- Function: one of four legs under a sprayer's tank cage.
- Heights count from the top of the 6 mm steel foot plate that it stands on.
- At 420 mm: the underside of the cage's top ring, 20 mm square steel tube.
- From 100 to 120 mm: a bearer of the same tube meets one face of the leg and carries the tank's floor.
- The tank's wall lies 14 mm from the leg's axis; at least 3 mm must remain for a foam pad.
- The joints with foot, bearer and ring must be rigid, without gaps that hold dirt.
- Load: the cage bears about 100 kg. Allow 490 N down on each leg for bumps, and 125 N sideways at 280 mm, the height of the tank's middle, when the machine brakes.
- Wet with spray and wash water.
- Yearly need: 160.

The leg is a straight strut between two welded joints, so a length of square tube is enough: 20 x 20 x 1.5 mm in S235, sawn to 420 mm. Flat faces meet the bearer and ring without coping, which round tube would need. Half the width is 10 mm, which leaves 4 mm for the foam.

Braking bends it most. 125 N at 280 mm gives at most 35 N m at the foot, and the tube's section modulus, with its rounded corners, is 607 mm³, so the stress is 58 MPa. The weight adds 490 / 108 = 5 MPa. Thinner wall would carry this too, but would burn through more easily under the weld.

Both ends are closed by welding. A 4 mm hole through both walls, 12 mm above the foot, lets hot air out during welding and in the coating oven. Powder coat goes on after welding. Left open, the hole would let in wash water, and the lowest 10 mm of the tube, bare inside, couldn't drain and would rust. So both mouths of the hole are filled with polyurethane sealant once the coated cage has cooled, while the tube is still dry from the oven.

The part in CadQuery (millimetres):

```python
"""Cage leg."""

import cadquery as cq

DECK_Z = 300
RAIL_T = 4
RAIL_Z = DECK_Z + RAIL_T
SLIM = 20
WALL = {20: 1.5, 25: 2, 30: 2, 35: 2}  # square tubes
RING_Z = 750
FOOT_T = 6

VENT = 4  # lets the air out of a tube that is welded shut; both mouths are sealed after coating
LEG_L = RING_Z - SLIM - RAIL_Z - FOOT_T
size = SLIM
length = LEG_L
across_x = [(12, VENT)]

wall = WALL[size]
bore = (
    cq.Workplane("XY")
    .rect(size - 2 * wall, size - 2 * wall)
    .extrude(length)
    .edges("|Z")
    .fillet(0.5)
)
part = (
    cq.Workplane("XY")
    .rect(size, size)
    .extrude(length)
    .edges("|Z")
    .fillet(wall + 0.5)
    .cut(bore)
)
for z, d in across_x:
    part = part.cut(
        cq.Workplane("YZ", origin=(-size / 2, 0, z)).circle(d / 2).extrude(size)
    )

result = part
```
